This is the last piece of a small robot arm: tools bolt to its front, and the wrist's output flange sits in its back.

Datum: the wrist axis, with z = 0 at the joint's mouth. The tool face is at z = -39.9, to ISO 9409-1-50-4-M6: 63 mm outside, a 31.5 H7 recess, four M6 threads at 45° and a 6 H7 pin hole at 90°, all on a 50 mm circle. The steel output flange is 56.94 mm across. Its foot stands at z = -6.5, and six radial M2.5 countersunk screws enter it at z = -3.75, every 60° from 30°. A rubber band covers them on a 62.6 mm seat from z = -6.5 to -1.

Inside goes a round circuit board, 52.6 mm across, with its underside at z = -24.5, parts on both sides and three M2.5 screws on a 46.4 mm circle. An M8 × 0.5 socket enters from the side at 90°, z = -13, with sealing thread locker. Peak load 36 N m, in a hard stop. Splashes. 4,000 a year.

Nearly every surface here is round and several are fits, so the flange is turned from 6061-T6 bar, then drilled, tapped and reamed in a jig. A casting would need the same cuts on its recess, bore and threads.

The back is bored 57 mm for the output flange, whose foot stops on a step at z = -6.5. Below that a 54 mm room takes the board, which lies on a ledge at z = -24.5. A 40 mm well, 5 mm deep, leaves space for parts on its underside. The recess is 6.2 mm deep, and a solid web of 4.2 mm remains between it and the well.

The M6 threads are 10.5 mm deep. They lie outside the well, under the ledge, so even their drill points stay closed against splashes. At 36 N m each tool screw carries 36 / (4 × 0.025) = 360 N in shear. The board's screws sit at 0, 180 and 270°, which leaves the side with the socket and the pin free.

The model, in CadQuery:

```python
"""Tool flange."""

import cadquery as cq

TOOL_LENGTH = 81.9
PITCH = {2.5: 0.45, 6: 1.0}
SUNK_HEAD = {2.5: 4.7}  # DIN 965
DRILL_POINT = 0.3  # of the diameter
SEAM_GAP = 1  # from a housing's mouth to the next port
BAND_DEPTH = 1.2
FLANGE_INSET = 4
LEAD_IN = 0.4

# The small joint. z = 0 is the housing's mouth, +z runs to the cap
RADIUS = 32.5
PORT_Z = 42
COLLAR = 5.5
SEAM_SCREW, SEAM_SCREWS = 2.5, 6
FLANGE_R = RADIUS - FLANGE_INSET
COLLAR_R = RADIUS - BAND_DEPTH
FLANGE_FOOT = -SEAM_GAP - COLLAR

TOOL_FACE = PORT_Z - TOOL_LENGTH
TOOL_R, TOOL_BOLT_R, TOOL_RECESS, TOOL_PIN, TOOL_SINK = 31.5, 25, 31.5, 6, 7  # ISO 9409-1-50-4-M6
TOOL_LEDGE = -24.5
TOOL_BOARD_SCREW_R = 23.2
SOCKET_Z = -13


def turned(points):
    """A round piece, from its half section as (r, z)."""
    return cq.Workplane("XZ").polyline(points).close().revolve(360, (0, 0, 0), (0, 1, 0))


def hole_tool(steps):
    """A stepped hole that runs down from z = 0, as (diameter, depth)."""
    side = [(d / 2, -depth) for d, depth in steps]
    return turned([(0, side[0][1]), *side, (0, side[-1][1])])


def tapped(d, thread):
    core, deep = round(d - PITCH[d], 2), thread + 2 * PITCH[d]
    return hole_tool([(d, 0), (d, thread), (core, thread), (core, deep), (0.02, deep + DRILL_POINT * core)])


def reamed(d, depth):
    return hole_tool([(d, 0), (d, depth), (d - 0.2, depth), (d - 0.2, depth + 1), (0.02, depth + 1 + DRILL_POINT * (d - 0.2))])


def countersunk(d, depth):
    head, hole = SUNK_HEAD[d], d + 0.2
    return hole_tool([(head + 1, -0.5), (hole, (head - hole) / 2), (hole, depth)])


def copies(places, tool):
    """The tool at each point of a workplane."""
    return places.eachpoint(lambda loc: tool.val().moved(loc), True)


def tool_profile():
    recess = TOOL_RECESS / 2
    outside = [(TOOL_R - 0.6, TOOL_FACE), (TOOL_R, TOOL_FACE + 0.6), (TOOL_R, FLANGE_FOOT - 0.3), (COLLAR_R, FLANGE_FOOT), (COLLAR_R, -SEAM_GAP)]
    inside = [
        (recess + LEAD_IN, TOOL_FACE), (recess, TOOL_FACE + LEAD_IN), (recess, TOOL_FACE + 6.2), (0, TOOL_FACE + 6.2),
        (0, TOOL_LEDGE - 5), (20, TOOL_LEDGE - 5), (20, TOOL_LEDGE), (FLANGE_R - 1.5, TOOL_LEDGE),
        (FLANGE_R - 1.5, FLANGE_FOOT), (FLANGE_R, FLANGE_FOOT), (FLANGE_R, -SEAM_GAP - LEAD_IN), (FLANGE_R + LEAD_IN, -SEAM_GAP),
    ]
    return outside + inside[::-1]


flange = turned(tool_profile())

# Bolts and pin, from the tool face; this plane looks down, so its y is reversed
face = cq.Workplane(cq.Plane((0, 0, TOOL_FACE), (1, 0, 0), (0, 0, -1)))
bolts = face.polarArray(TOOL_BOLT_R, 45, 360, 4)
pin = face.pushPoints([(0, -TOOL_BOLT_R)])
sink = hole_tool([(TOOL_SINK, 0), (TOOL_SINK - 2, 1)])
flange = (
    flange.cut(copies(bolts, tapped(6, 10.5)))
    .cut(copies(bolts, sink))
    .cut(copies(pin, reamed(TOOL_PIN, 6.2)))
    .cut(copies(pin, sink))
)

# Board screws, in the ledge
board_screws = cq.Workplane("XY", origin=(0, 0, TOOL_LEDGE)).pushPoints(
    [(TOOL_BOARD_SCREW_R, 0), (-TOOL_BOARD_SCREW_R, 0), (0, -TOOL_BOARD_SCREW_R)]
)
flange = flange.cut(copies(board_screws, tapped(2.5, 5.5)))

# Socket, through the wall on +y
flange = flange.cut(cq.Workplane("XZ", origin=(0, TOOL_R - 7, SOCKET_Z)).circle(4).extrude(-8))

# The ring of radial screws under a band
seam_screws = cq.Workplane("XY", origin=(0, 0, -SEAM_GAP - COLLAR / 2)).polarArray(
    COLLAR_R, 180 / SEAM_SCREWS, 360, SEAM_SCREWS
)
radial = countersunk(SEAM_SCREW, FLANGE_INSET).rotate((0, 0, 0), (0, 1, 0), 90)
flange = flange.cut(copies(seam_screws, radial))

result = flange
```
